- Role: absorb the blow when a robot arm overruns its turning range. It is used up in one hard stop and then replaced.
- It lies in a straight metal channel 10 wide, 10.5 high and 44 long, closed at one end. A steel slide enters from the other end and presses along the channel. From the slide's end, one side wall is missing over the first 14 mm, and a groove 5.2 wide runs along the roof for the first 25 mm.
- Energy to take: 63 J.
- The motor may still be pushing, with 2.6 kN at the slide.
- The slide can travel 22 mm at most before metal meets metal.
- Room temperature, clean air, no loose fragments.
- 800 a year for new robots, plus spares.

Stopping 63 J within 22 mm while the motor pushes takes 63 / 0.022 = 2.9 kN plus 2.6 kN, so about 5.5 kN, held as evenly as possible. A spring would store that energy and throw the arm back. A plastic that yields absorbs it.

Acetal yields in compression at roughly 110 MPa, so it needs about 50 mm². That is an 8 mm rod, a stock size, and at 44 mm it fills the channel's length. It starts to crush at about 5.5 kN. If the force stayed there, the stop would take 11 mm without the motor and 21.5 mm with it. But the rod thickens as it shortens, and the force grows with its section. At the same 110 MPa the arm stops in about 10 mm and the force ends at 7.2 kN; with the motor pushing, it takes about 15 mm and ends at 8.4 kN. The slide and the channel's closed end must bear that.

The crushed rod also has to fit. Squeezed to 22 mm its section doubles to about 100 mm², and the channel has 105. The rod is sawn to length with square ends and nothing else, which suits a part made to be thrown away. A rod 5.5 diameters long may also bow before it crushes evenly. The side walls stand 1 mm off and hold it, except where one is missing near the slide. The crush force should be confirmed by test, in the real channel.

The part in CadQuery (millimetres):

```python
"""Stop buffer."""

import cadquery as cq

BUFFER_D = 8
BUFFER_LONG = 44

result = cq.Workplane("XZ").circle(BUFFER_D / 2).extrude(BUFFER_LONG / 2, both=True)
```
